This skeleton carries a 63 g toy quadcopter, 100,000 a year; measured from the floor at its centre (x forward, z up, mm), it holds four motors of 7 mm diameter and 20 mm length, can tops at z 32 for x ±65 and z 23.5 for y ±53, each with two 0.7 mm leads and a 4.25 × 2.8 mm plug to bring to the middle. A 49 × 25 mm circuit board sits at z 24, with 2 mm holes at (±19.5, 0.7) and 1.3 mm holes at (±9.3, 10.6); a cover rests at z 35.3 at (±28, ±12.5), a battery tray with 2 mm holes at (±14, ±13.6) closes it at z 14, and 3 mm lamps lie at z 22, from x ±36 and y ±24 outward. Under the board hang the sockets for the motor plugs, at (±6.2, -7.3) and (±14.6, -7.3), and a 4.3 × 8.6 mm slide switch at (21.3, -7), whose case reaches down to z 19.3 and whose 2 mm lever, which slides 2 mm along y, reaches down to z 9.3. Two 1.4 mm battery leads come down from the board at (-21.5, -7) and are clamped between frame and battery tray at (-22.2, -16); the battery, 20 mm wide, lies from x -17.5 to 15.5 with its top at z 13.2. Each motor lifts 0.26 N, falls are from 1 m, and the soft body above leaves slots 5.8 mm wide.

Motors, board, cover and tray all need fixed places, so one PP injection moulding holds them. It draws straight up and down, without slides.

The centre is a 62 × 32 mm tray, 6 mm deep with a 0.8 mm roof. Arms 5 mm wide clear the 5.8 mm slots by 0.4 mm a side. Their walls run through the tray and cross, which carries bending from motor to motor. The long arms climb 8.5 mm to reach the higher cans.

Each can stands on a ledge between three crush ribs on a 6.75 mm circle. The plug's diagonal is 5.1 mm, so the foot below is bored 5.2 mm and the plug drops through. The leads return in a channel under the arm, where clips with a 1.3 mm gap pinch the pair.

Two bosses and four rests carry the board, and two 1.1 mm dowels enter its 1.3 mm holes. Hollow posts rise to the cover.

The part in CadQuery (millimetres):

```python
"""Frame."""

import math
import cadquery as cq

LONG_ARM, SIDE_ARM = 65, 53
LONG_MOTOR_Z, SIDE_MOTOR_Z = 32, 23.5  # top of the can: the front and rear rotors stand higher
ROTORS = {"front": (0, LONG_ARM, LONG_MOTOR_Z, 36, -1), "right": (270, SIDE_ARM, SIDE_MOTOR_Z, 24, 1),
          "rear": (180, LONG_ARM, LONG_MOTOR_Z, 36, -1), "left": (90, SIDE_ARM, SIDE_MOTOR_Z, 24, 1)}
POST_X, POST_Y = 28, 12.5
PILOT_D = 1.4
PILOT_DEEP = 4.8
BOSS_D = 3.6
LEAD_IN = 0.3
MOTOR_D = 7
MOTOR_L = 20
DRAFT, TUBE_DRAFT, WALL = 0.6, 0.85, 0.8
FRAME_TOP_Z, FRAME_FOOT_Z = 20, 14
CRANK = (41.5, 53.5)  # between these radii the long arms climb to their motors
TRAY, TRAY_R = (62, 32), 3
ARM_W, CHANNEL_W, FIN_REACH, FIN_DROP = 5, 3.3, 8.2, 14.3
POST_D, POST_Z, POST_CORE_D, POST_CORE_DEEP = 4, 35.3, 2.2, 10
WINDOW_X, WINDOW_Y, SWITCH_WINDOW = (3, 24), 9.3, (18.5, 11.8)
BELLY_SCREW_X, BELLY_SCREW_Y = 14, 13.6
REST_X, REST_Y, REST_D, DOWEL_D = 9.3, 10.6, 2.4, 1.1
CRADLE_FROM, CRADLE_L = 1.2, 2.2
SHELF_X, SHELF_Y = (3.6, 13), (8.6, -5.2)  # flat shelves on the long beam are the battery's ceiling; the right ones leave the plugs free
CLIPS, CLIP_GAP, CLIP_H = {LONG_ARM: (25, 39, 55.5), SIDE_ARM: (18, 31, 43.5)}, 1.3, 3
NOTCH_W, NOTCH_H, BRIDGE = 1.8, 1.5, (13, 2.5)  # where the leads leave a channel; a rib on top makes up for the side beam's notches
TUBE_D, COLLAR_D, COLLAR_RISE = 9.1, 9.1, 1
BAND_D, BAND_DROP = 9.7, (1.5, 5)
RIB_W, RIB_REACH = 1.8, 5.1
SLOT_W, SLOT_DROP = 2.6, 10
BORE_D, GRIP_RIB_W, GRIP_RIB_L, MOTOR_GRIP = 7.05, 0.5, 15, 0.25  # the bore at its foot; three straight crush ribs in it are so much under the can
LEDGE_T, FOOT_D, FOOT_BORE_D, LEAD_SLOT_W = 1, 6.7, 5.2, 2  # the can stands on a ledge, and the motor's plug passes through the hollow foot
BOARD_T = 0.8
BOARD_Z = 24
BOARD_SCREWS = [(19.5, 0.7), (-19.5, 0.7)]
MOTOR_SOCKET_X, MOTOR_SOCKET_Y = {"rear": -14.6, "right": -6.2, "left": 6.2, "front": 14.6}, -7.3
INLET_AT = (-21.5, -7)
BATTERY_LEAD_D = 1.4
BATTERY_LEAD_SQUEEZE = 0.1
LAMP_D = 3
LAMP_Z = 22
LEAN = math.tan(math.radians(TUBE_DRAFT))
LIFT, ARM_DROP = LONG_MOTOR_Z - SIDE_MOTOR_Z, SIDE_MOTOR_Z - FRAME_TOP_Z


def four(x, y):
    return [(x, y), (-x, y), (-x, -y), (x, -y)]


def along(part, bearing, radius=0, z=0):
    """A part made about the origin, moved out along an arm."""
    return part.translate((radius, 0, z)).rotate((0, 0, 0), (0, 0, 1), bearing)


def level(z):
    return cq.Workplane("XY", origin=(0, 0, z))


def spread(height, draft=DRAFT):
    """How far a drafted side leans out over that height."""
    return height * math.tan(math.radians(draft))


def rounded(length, width, radius):
    return cq.Sketch().rect(length, width).vertices().fillet(radius).reset()


def tube_r(drop, diameter=TUBE_D):
    """The motor holder's outer radius, so far under the can's top. It is widest level with the arm's top face."""
    return diameter / 2 - LEAN * abs(drop - ARM_DROP)


def holder_hollow(motor_z):
    """The drafted bore of a holder, about the can's top: the ledge under the can and the way on through the foot"""
    r, foot_r = BORE_D / 2, FOOT_BORE_D / 2
    return (
        cq.Workplane("XZ")
        .polyline([(0, -motor_z), (foot_r, -motor_z), (foot_r + LEAN * (motor_z - MOTOR_L), -MOTOR_L), (r, -MOTOR_L),
                   (r + LEAN * (MOTOR_L + COLLAR_RISE), COLLAR_RISE), (0, COLLAR_RISE)])
        .close()
        .revolve()
    )


def holder_tube(motor_z):
    """A ribbed tube with a band and a narrower collar at its top, which ends in a foot on the floor."""
    ledge, foot_r, (upper, lower) = MOTOR_L + LEDGE_T, FOOT_D / 2, BAND_DROP
    tube = (
        cq.Workplane("XZ")
        .polyline([(0, -motor_z), (foot_r - LEAD_IN, -motor_z), (foot_r, LEAD_IN - motor_z), (foot_r + LEAN * (motor_z - ledge), -ledge), (tube_r(ledge) - LEAD_IN, -ledge),
                   (tube_r(ledge), LEAD_IN - ledge), (tube_r(lower), -lower), (tube_r(lower, BAND_D), -lower), (BAND_D / 2, -ARM_DROP), (tube_r(upper, BAND_D), -upper),
                   (COLLAR_D / 2 + LEAN * (upper + COLLAR_RISE), -upper), (COLLAR_D / 2, COLLAR_RISE), (0, COLLAR_RISE)])
        .close()
        .revolve()
        .faces(">Z").edges("%CIRCLE").fillet(LEAD_IN)
    )
    ribs = (
        level(-ARM_DROP)
        .polarArray(RIB_REACH - 0.6, 45, 360, 4)
        .rect(1.2, RIB_W)
        .extrude(ARM_DROP - FIN_DROP, taper=DRAFT)
    )
    # Three slots let the propeller's wash at the can
    wider = 2 * spread(ledge - SLOT_DROP, 2 * DRAFT)
    slots = (
        level(-ledge)
        .polarArray(TUBE_D / 2, -90, 180, 3)
        .rect(TUBE_D / 2 + wider, SLOT_W + wider)
        .extrude(ledge - SLOT_DROP, taper=2 * DRAFT)
        .cut(cq.Solid.makeCone(foot_r + LEAN * (motor_z - ledge), BORE_D / 2, LEDGE_T, cq.Vector(0, 0, -ledge)))
    )
    # The leads swing out of the foot through a slit on the arm's side
    wider = 2 * spread(motor_z - MOTOR_L, 2 * DRAFT)
    slit = (
        level(-motor_z)
        .center(-TUBE_D / 2, 0)
        .rect(TUBE_D + wider, LEAD_SLOT_W + wider)
        .extrude(motor_z - MOTOR_L, taper=2 * DRAFT)
    )
    return tube.union(ribs).cut(slots).cut(slit)


def grip_ribs():
    """Seat of a 7 mm can: three crush ribs grip it from the ledge up. Their flanks have draft; their crests are straight, with a lead-in"""
    r, top = (MOTOR_D - MOTOR_GRIP) / 2, GRIP_RIB_L - MOTOR_L
    can = (
        cq.Workplane("XZ")
        .polyline([(0, -MOTOR_L), (r, -MOTOR_L), (r, top), (BORE_D / 2 + WALL / 2, top + 1.5), (0, top + 1.5)])
        .close()
        .revolve()
    )
    return (
        level(-MOTOR_L)
        .polarArray(BORE_D / 2, 60, 360, 3)
        .rect(1.4, GRIP_RIB_W)
        .extrude(GRIP_RIB_L + 1.5, taper=DRAFT)
        .cut(can)
    )


def under_crank(z, skin=0):
    """All that lies under a face which is level at z and climbs with the long arms, or a skin's thickness under that face."""
    far, shift = 3 * LONG_ARM, skin * math.tan(math.atan2(LIFT, CRANK[1] - CRANK[0]) / 2)
    half = [(far, -far), (far, z + LIFT - skin), (CRANK[1] + shift, z + LIFT - skin), (CRANK[0] + shift, z - skin)]
    return cq.Workplane("XZ").polyline(half + [(-x, h) for x, h in half[::-1]]).close().extrude(far, both=True)


def pilot():
    """Drafted hole for a thread-forming screw, down from z = 0, with its lead-in."""
    return (
        cq.Workplane("XZ")
        .polyline([(0, -PILOT_DEEP), (PILOT_D / 2 - 0.09, -PILOT_DEEP), (PILOT_D / 2, -LEAD_IN), (PILOT_D / 2 + LEAD_IN, 0), (0, 0)])
        .close()
        .revolve()
    )


def post_cores():
    return (
        level(FRAME_TOP_Z - WALL)
        .pushPoints(four(POST_X, POST_Y))
        .circle(POST_CORE_D / 2)
        .extrude(POST_CORE_DEEP, taper=DRAFT)
    )


def lead_clip():
    """A web under a channel's roof, with a flared slit that pinches two leads side by side"""
    jaw = (CHANNEL_W - CLIP_GAP) / 2 + 0.2
    return (
        cq.Workplane("XY")
        .center(0, (CLIP_GAP + jaw) / 2)
        .rect(WALL + 0.05, jaw)
        .extrude(-CLIP_H, taper=2 * DRAFT)
        .faces("<Z").edges("<Y").chamfer(0.6)
        .mirror("XZ", (0, 0, 0), union=True)
    )


def lamp_cradle():
    height = LAMP_Z - FRAME_TOP_Z
    lamp = cq.Workplane("YZ", origin=(0, 0, height)).circle(LAMP_D / 2 + 0.05).extrude(CRADLE_L)
    return cq.Workplane("YZ", origin=(0, 0, height / 2)).rect(ARM_W - 0.4, height).extrude(CRADLE_L).cut(lamp)


roof_z = FRAME_TOP_Z - WALL
depth, beam = FRAME_TOP_Z - FRAME_FOOT_Z, ARM_W / 2

# Four arms, each ending in two fins that guide the leads down the holder, and the tray between them
frame = cq.Workplane("XY")
for bearing, reach, motor_z, *_ in ROTORS.values():
    length = reach - MOTOR_D / 2
    arm = level(motor_z - ARM_DROP).center(length / 2, 0).rect(length, ARM_W).extrude(-FRAME_TOP_Z, taper=DRAFT)
    frame = frame.union(along(arm, bearing))
frame = frame.intersect(under_crank(FRAME_TOP_Z)).cut(under_crank(FRAME_FOOT_Z))
for bearing, reach, motor_z, *_ in ROTORS.values():
    length = FIN_REACH - MOTOR_D / 2 + WALL
    fins = (
        level(motor_z - ARM_DROP)
        .center(reach - FIN_REACH + length / 2, 0)
        .rect(length, ARM_W)
        .extrude(ARM_DROP - FIN_DROP, taper=DRAFT)
    )
    frame = frame.union(along(fins, bearing))
frame = frame.union(level(FRAME_TOP_Z).placeSketch(rounded(*TRAY, TRAY_R)).extrude(-depth, taper=DRAFT))

# Hollow from below: the tray's four quarters, and a channel in each arm. The arms' walls run right through the tray
lean = spread(depth)
quarters = (
    rounded(TRAY[0] - 2.2 * WALL + 2 * lean, TRAY[1] - 2.2 * WALL + 2 * lean, TRAY_R - 1.1 * WALL + lean)
    .rect(TRAY[0], ARM_W - 2 * lean, mode="s")
    .rect(ARM_W - 2 * lean, TRAY[1], mode="s")
    .rect(CHANNEL_W + 2 * lean, CHANNEL_W + 2 * lean)
)
frame = frame.cut(level(roof_z - depth).placeSketch(quarters).extrude(depth, taper=DRAFT))
channels = cq.Workplane("XY")
wider = 2 * spread(FRAME_TOP_Z)
for bearing, reach, motor_z, *_ in ROTORS.values():
    channel = (
        level(roof_z + motor_z - SIDE_MOTOR_Z - FRAME_TOP_Z)
        .center(beam + 0.1 + (reach - beam) / 2, 0)
        .rect(reach - beam + wider, CHANNEL_W - 0.1 + wider)
        .extrude(FRAME_TOP_Z, taper=DRAFT)
    )
    channels = channels.union(along(channel, bearing))
frame = frame.cut(channels.intersect(under_crank(FRAME_TOP_Z, WALL)))

# Motor holders, clips for the leads, and a cradle for each lamp
for bearing, reach, motor_z, lamp_r, _ in ROTORS.values():
    frame = (
        frame
        .union(along(holder_tube(motor_z), bearing, reach, motor_z))
        .cut(along(holder_hollow(motor_z), bearing, reach, motor_z))
        .union(along(grip_ribs(), bearing, reach, motor_z))
    )
    for r in CLIPS[reach]:
        frame = frame.union(along(lead_clip(), bearing, r, roof_z + LIFT * (r > CRANK[1])))
    frame = frame.union(along(lamp_cradle(), bearing, lamp_r + CRADLE_FROM, FRAME_TOP_Z))

# Windows for the plugs and the switch, and under them the shelves over the battery
plug_windows = (
    level(roof_z)
    .pushPoints(four(sum(WINDOW_X) / 2, (beam + WINDOW_Y) / 2))
    .placeSketch(rounded(WINDOW_X[1] - WINDOW_X[0], WINDOW_Y - beam, 0.4))
    .extrude(WALL, taper=DRAFT)
)
switch_window = (
    level(roof_z)
    .pushPoints([((SWITCH_WINDOW[0] + WINDOW_X[1]) / 2, -(beam + SWITCH_WINDOW[1]) / 2)])
    .placeSketch(rounded(WINDOW_X[1] - SWITCH_WINDOW[0], SWITCH_WINDOW[1] - beam, 0.4))
    .extrude(WALL, taper=DRAFT)
)
frame = frame.cut(plug_windows).cut(switch_window)
for y in SHELF_Y:
    wall, root, head = (math.copysign(beam + more, y) for more in (-WALL / 2, 0.07, 0))
    for x in (SHELF_X[0], -SHELF_X[1]):
        shelf = (
            cq.Workplane("YZ", origin=(x, 0, 0))
            .polyline([(wall, FRAME_FOOT_Z), (y, FRAME_FOOT_Z), (y, FRAME_FOOT_Z + WALL), (root, FRAME_FOOT_Z + WALL), (head, FRAME_TOP_Z), (wall, FRAME_TOP_Z)])
            .close()
            .extrude(SHELF_X[1] - SHELF_X[0])
        )
        frame = frame.union(shelf)

# Notches in the walls' edges: the leads' ways to their sockets, and the clamp of the battery leads
notches = (
    level(FRAME_FOOT_Z)
    .pushPoints([(MOTOR_SOCKET_X["front"], -beam), (MOTOR_SOCKET_X["rear"], -beam)])
    .rect(NOTCH_W, 3 * WALL)
    .pushPoints([(0, MOTOR_SOCKET_Y)])
    .rect(ARM_W + WALL, NOTCH_W)
    .pushPoints([(0, 0)])
    .rect(CLIP_GAP, ARM_W + WALL)
    .extrude(NOTCH_H)
)
frame = frame.cut(notches)
bridge = (
    cq.Workplane("XY")
    .rect(WALL + 0.05, BRIDGE[0])
    .workplane(offset=BRIDGE[1])
    .rect(WALL - 0.05, BRIDGE[0] / 3)
    .loft(ruled=True)
)
for x in (beam - WALL / 2 - 0.1, WALL / 2 + 0.1 - beam):
    frame = frame.union(bridge.translate((x, MOTOR_SOCKET_Y, FRAME_TOP_Z)))
frame = frame.cut(
    level(FRAME_FOOT_Z)
    .center(INLET_AT[0] - BATTERY_LEAD_D / 2, -TRAY[1] / 2)
    .rect(2 * BATTERY_LEAD_D, 3 * WALL)
    .extrude(BATTERY_LEAD_D - BATTERY_LEAD_SQUEEZE)
)

# Four bosses for the belly tray
frame = frame.union(
    level(roof_z)
    .pushPoints(four(BELLY_SCREW_X, BELLY_SCREW_Y + 0.2))
    .placeSketch(rounded(BOSS_D, BOSS_D + 0.4, 0.4))
    .extrude(WALL - depth, taper=DRAFT)
)
for x, y in four(BELLY_SCREW_X, BELLY_SCREW_Y):
    frame = frame.cut(pilot().rotate((0, 0, 0), (1, 0, 0), 180).translate((x, y, FRAME_FOOT_Z)))

# The board stands on two screw bosses and four rests, two of them with a dowel
frame = frame.union(
    level(FRAME_TOP_Z)
    .pushPoints(BOARD_SCREWS)
    .circle(BOSS_D / 2 - 0.1)
    .pushPoints(four(REST_X, REST_Y))
    .circle(REST_D / 2)
    .extrude(BOARD_Z - FRAME_TOP_Z, taper=DRAFT)
)
frame = frame.union(
    level(BOARD_Z)
    .pushPoints([(REST_X, REST_Y), (-REST_X, REST_Y)])
    .circle(DOWEL_D / 2)
    .extrude(BOARD_T + LEAD_IN)
    .faces(">Z").edges().chamfer(LEAD_IN)
)

# Four hollow posts rise through the foam to the cover
frame = frame.union(
    level(FRAME_TOP_Z)
    .pushPoints(four(POST_X, POST_Y))
    .circle(POST_D / 2)
    .extrude(POST_Z - FRAME_TOP_Z, taper=DRAFT)
)
frame = frame.cut(post_cores())
for x, y, z in [(x, y, POST_Z) for x, y in four(POST_X, POST_Y)] + [(x, y, BOARD_Z) for x, y in BOARD_SCREWS]:
    frame = frame.cut(pilot().translate((x, y, z)))
frame = frame.cut(level(FRAME_TOP_Z).pushPoints(BOARD_SCREWS).circle(PILOT_D / 2 + 0.1).extrude(-WALL))

result = frame
```
